- Fixes a toothed belt to the underside of a plastic arm, so that the belt pulls a sampling head.
- Datum: the arm's underside, with the clamp's centre along the belt as zero.
- Belt: GT2, 2 mm pitch, 6 mm wide. Its back lies on the arm. Thickness is 0.63 mm between teeth and 1.34 mm over them; a tooth is 1.36 mm wide at its root.
- Two M2.5 screws come down through the arm, 3.5 mm thick, at ±2.6 mm along the belt and 5.6 mm behind its middle. The arm's fork comes down past the clamp's rear edge, 8.4 mm behind the belt's middle.
- A pulley flange comes within 5.5 mm of the centre at each end of travel, the motor pulley's at one and the idler's at the other. The belt's return run passes 9.5 mm below the arm.
- Pull: 15 N either way, with no slip.
- 150 a year.

Friction alone could let the belt creep, so the clamp holds its teeth. Five grooves at 2 mm pitch share 15 N, 3 N a tooth. They fit in a length of 10.6 mm, which stays clear of both pulley flanges.

Brass C360 mills cleanly in narrow grooves and takes small threads directly, so no nuts are needed in the tight space. The part is 4.5 mm thick and both M2.5 threads go right through.

The area under the belt is stepped down by 0.55 mm. The belt measures 0.63 mm there, so tightening squeezes it by 0.08 mm before the rear half seats on the arm. That seat limits the squeeze and keeps the clamp level, although both screws stand on one side of the belt. The grooves are 1.2 mm wide and grip the teeth near their roots. At 1.45 mm deep they clear the tooth tips by about 0.1 mm.

The model, in FreeCAD:

```python
"""Belt clamp. z = 0 bears on the arm; five grooves take the belt's teeth.
The clamp's centre along the belt is at x = -14 here, and the belt's middle at y = 10."""

import FreeCAD as App
import Part
from FreeCAD import Vector

SIDES = (-1, 1)  # left and right
HUB_GAP = 2.5
BELT_PITCH = 2
BELT_W = 6
PULLEY_FACE = 7
PULLEY_FLANGE = (13, 1)
PULLEY_HUB = (12, 6)
WEB_Y = 23
BELT_Y = WEB_Y - HUB_GAP - PULLEY_HUB[1] - PULLEY_FLANGE[1] - PULLEY_FACE / 2
GRIP_X, GRIP_L, GRIP_Y, GRIP_T = -14, 10.6, (6.5, 18.2), 4.5  # belt clamp
GRIP_SCREWS, GRIP_GROOVE, GRIP_CREST = [(GRIP_X + s * 2.6, 15.6) for s in SIDES], (1.2, 1.45), 0.55

NECK_X = (GRIP_X - GRIP_L / 2, GRIP_X + GRIP_L / 2)
GRIP_STEP = BELT_Y + BELT_W / 2 + 0.2


def groove(x):
    """A round-ended groove for one tooth, from the crests down and open to the front."""
    r = GRIP_GROOVE[0] / 2
    z = -GRIP_CREST
    front = GRIP_Y[0] - 1
    yc = GRIP_STEP - r  # centre of the round end
    c = r * 0.5 ** 0.5
    left, right = Vector(x - r, yc, z), Vector(x + r, yc, z)
    tip = Vector(x, GRIP_STEP, z)
    front_left, front_right = Vector(x - r, front, z), Vector(x + r, front, z)
    wire = Part.Wire([
        Part.LineSegment(front_left, front_right).toShape(),
        Part.LineSegment(front_right, right).toShape(),
        Part.Arc(right, Vector(x + c, yc + c, z), tip).toShape(),
        Part.Arc(tip, Vector(x - c, yc + c, z), left).toShape(),
        Part.LineSegment(left, front_left).toShape(),
    ])
    return Part.Face(wire).extrude(Vector(0, 0, GRIP_CREST - GRIP_GROOVE[1]))


clamp = Part.makeBox(GRIP_L, GRIP_Y[1] - GRIP_Y[0], GRIP_T, Vector(NECK_X[0], GRIP_Y[0], -GRIP_T))
clamp = clamp.cut(Part.makeBox(GRIP_L + 2, GRIP_STEP - GRIP_Y[0] + 1, GRIP_CREST + 1,
                               Vector(NECK_X[0] - 1, GRIP_Y[0] - 1, -GRIP_CREST)))
clamp = clamp.cut([groove(GRIP_X + i * BELT_PITCH) for i in range(-2, 3)])
clamp = clamp.cut([Part.makeCylinder(2.5 / 2, GRIP_T + 2, Vector(x, y, -GRIP_T - 1))
                   for x, y in GRIP_SCREWS])

result = clamp.removeSplitter()
Part.show(result)
```
